A spreader's rate lever is held by friction alone, and this plate presses on its outer friction washer. The datum is the lever's pivot, an M12 bolt. The washer beneath is 56 mm across. Above sit disc springs of 25 mm diameter that push with 2.6 kN. At 80 mm from the pivot stands a fixed round post, 16 mm in diameter, which rises 8 mm above the washer. Each time the lever moves, the washer tries to turn the plate with up to 15 N m. The plate must not follow, or it would work the pivot bolt loose, yet it must be free to move along the bolt as the washers wear. It is exposed to rain and fertilizer dust. 600 a year.

The post is the only fixed thing within reach, so the plate gets a tail that goes round it. The head is a 56 mm disc that covers the whole washer. The tail is 32 mm wide and ends in a 16.8 mm hole over the post. With 0.4 mm of play a side the plate slides along the post but can't turn. The post then takes 15 N m / 80 mm = 190 N.

It is laser cut from S235, 5 mm thick, to spread the force of the 25 mm springs over the wider washer. On the post, that leaves 3 mm above the plate.

Burrs would score the washer, so the blank is tumbled. It is zinc plated and not powder coated, because a thick paint film would creep under 2.6 kN and let the springs relax. The pivot hole is 12.5 mm.

CAD program (CadQuery, mm):

```python
"""Pressure plate. Bears on the outer friction washer. Its tail slides on the fixed post, so the lever can't work the pivot bolt loose."""

import cadquery as cq

PLATE = 5
CLEAR = {6: 6.6, 8: 9, 10: 11, 12: 12.5, 14: 14.5}  # bolt holes
PLAY = 0.4  # a side, between the post and the tail's hole
FRICTION_D = 56
SHUT_R = 80
SPACER_D = 16

tail = (
    cq.Workplane("XY")
    .center(SHUT_R / 2, 0)
    .slot2D(SHUT_R + 2 * SPACER_D, 2 * SPACER_D)
    .extrude(PLATE)
)

plate = (
    cq.Workplane("XY")
    .circle(FRICTION_D / 2)
    .extrude(PLATE)
    .union(tail)
    .faces(">Z")
    .workplane(origin=(0, 0, 0))
    .hole(CLEAR[12])
    .pushPoints([(SHUT_R, 0)])
    .hole(SPACER_D + 2 * PLAY)
)

result = plate
```
